The nose of our toy quadcopter needs a dark face panel that frames two headlamps and takes the first bump against a wall.

Measure from the foremost point of the nose, on the seam between upper and lower shell: x across, y back, z up. In plan the nose is an arc of 75 mm radius that turns back at the sides round corners of 11 mm radius, which start at x ±17.3. The shells' walls are 1.1 mm thick and close on the panel from above and below; their opening will follow your outline with 0.1 mm of gap. Keep within x ±22 and z ±5.

The lamps are 3 mm LEDs at x ±15.5 on the seam. Their tips are at y 1.9, and their 3.8 mm flanges have their front faces at y 6.1. The lamp board starts at y 7.1. The panel must not fall out or rattle, and its face must show no moulding mark. 200,000 a year.

Polycarbonate suits a thin panel that hits walls, and it takes a good gloss from a polished mould. The plate is 1.5 mm thick and follows the nose's arc. Its outline is a dumb-bell 42 mm wide: 8.6 mm high round the lamps and 5.4 mm in the middle.

Nothing is screwed. On each side two tabs, at x 4 to 4.8 and 6.2 to 7, stand above and below the plate behind the shells' lips, so the closing shells trap it. Alone they don't hold it still: they have at least 0.1 mm of play behind the lips, so the panel would rattle, and only the LEDs would stop it from going in, so a bump would land on the lamps. The lower shell's designer is therefore asked for two ribs on each side, 1 mm thick, from y 2.6 to 6.5 and up to z 1. The first, at x ±4.4, reaches 0.2 mm past the back of the inner tab, which takes up the play and presses the panel against the lips; its top is chamfered, as the panel goes in from above. The tubes end at y 5.8, 0.3 mm clear of the flanges. The second rib stands just behind the plate beside each lamp, at x ±11.5. Without it the lamps overhang the first ribs by 11 mm, and 3 N there is enough to bend the panel by the 0.4 mm that brings a tube back onto its flange; with it the overhang is under 4 mm.

Behind each lamp opening a 5.5 mm tube with a 3.1 mm bore runs back to y 5.8 and keeps the lamp centred. In front the bore flares into a cone that looks like a reflector; dark plastic throws back only about a twentieth of the light, so it mainly clears the way for the beam.

The plastic enters through a 1.8 mm post at the middle of the back. It ends 1.3 mm short of the lamp board, so the gate's scar touches nothing and the face stays free of it. The tabs are thin for the face's sake too: a single one from x 4 to 7 would make the plate 2.4 to 2.6 mm thick over 3 mm of width, and that leaves sink marks which a dark gloss shows. At 0.8 mm each tab is about half as thick as the plate, which is usual for a rib behind a face that shows.

The part in CadQuery (millimetres):

```python
"""Visor. Built about the middle of the nose, at the seam."""

import math
import cadquery as cq

DRAFT = 1
NOSE_Y, NOSE_R, NOSE_CORNER = -65.2, 75, 11
VISOR = [(0, 2.7), (1.6, 2.4), (3.4, 1.9), (6, 2), (10, 3.1), (15.5, 4.3), (19.8, 2.9), (21, 0)]  # a quarter, from the seam
VISOR_T, VISOR_TABS = 1.5, [(4, 4.8), (6.2, 7)]  # tabs about half as thick as the plate, so that no sink marks the face
GATE_POST = 1.8  # behind the visor's middle, where the gate's scar touches nothing
LAMP_X = 15.5
LAMP_Y = -58.1
LED_D = 3
SIDES = (1, -1)


def lean(height, draft=DRAFT):
    return height * math.tan(math.radians(draft))


def peg(x, y0, y1, d, draft=0.6):
    """A round boss or core pin along y: diameter d at y0, narrowing toward y1."""
    at, along, h = cq.Vector(x, y0, 0), cq.Vector(0, 1, 0), y1 - y0
    if draft:
        return cq.Solid.makeCone(d / 2, d / 2 - lean(h, draft), h, at, along)
    return cq.Solid.makeCylinder(d / 2, h, at, along)


def visor_window():
    edges = []
    for side in SIDES:
        for up in SIDES:
            points = [cq.Vector(side * x, -8, up * z) for x, z in VISOR]
            out, down = cq.Vector(side, 0, 0), cq.Vector(0, 0, -up)
            edges.append(cq.Edge.makeSpline(points[:-2], tangents=[out, out]))
            edges.append(cq.Edge.makeSpline(points[-3:], tangents=[out, down]))
    outline = cq.Face.makeFromWires(cq.Wire.assembleEdges(edges)).clean()  # one smooth edge all round
    return cq.Workplane(obj=cq.Solid.extrudeLinear(outline, cq.Vector(0, 16.4, 0)))


def behind_visor(depth, inset=0.1):
    """All that lies so far behind the visor's face."""
    x = 25.8 - inset
    y = NOSE_R - math.sqrt((NOSE_R - inset) ** 2 - x * x)
    return (
        cq.Workplane("XY", origin=(0, 0, -14))
        .moveTo(-x, y)
        .threePointArc((0, inset), (x, y))
        .lineTo(x, -40 - NOSE_Y)
        .lineTo(-x, -40 - NOSE_Y)
        .close()
        .extrude(28)
        .edges("|Z")
        .edges("<Y")
        .fillet(NOSE_CORNER - inset)
        .translate((0, depth, 0))
    )


back = LAMP_Y - 1.3 - NOSE_Y  # 0.3 clear of the LEDs' flanges, so that no bump lands on them

visor = visor_window().cut(behind_visor(VISOR_T))
for side in SIDES:
    visor = visor.union(peg(side * LAMP_X, 0, back, LED_D + 2.5))
visor = visor.intersect(behind_visor(0))

# reflectors and LED holes
for side in SIDES:
    visor = visor.cut(peg(side * LAMP_X, 1, 3.5, 7.6, 43))
    visor = visor.cut(peg(side * LAMP_X, 0, back, LED_D + 0.1, 0))

# tabs behind the shells' lips
for x0, x1 in VISOR_TABS:
    for side in SIDES:
        tab = (
            cq.Workplane("XY", origin=(side * (x0 + x1) / 2, VISOR_T + 0.15, -2.5))
            .box(x1 - x0, 1.15, 5.4, centered=(True, False, False))
        )
        visor = visor.union(tab)

visor = visor.union(peg(0, VISOR_T / 2, back, GATE_POST, DRAFT))

result = visor
```
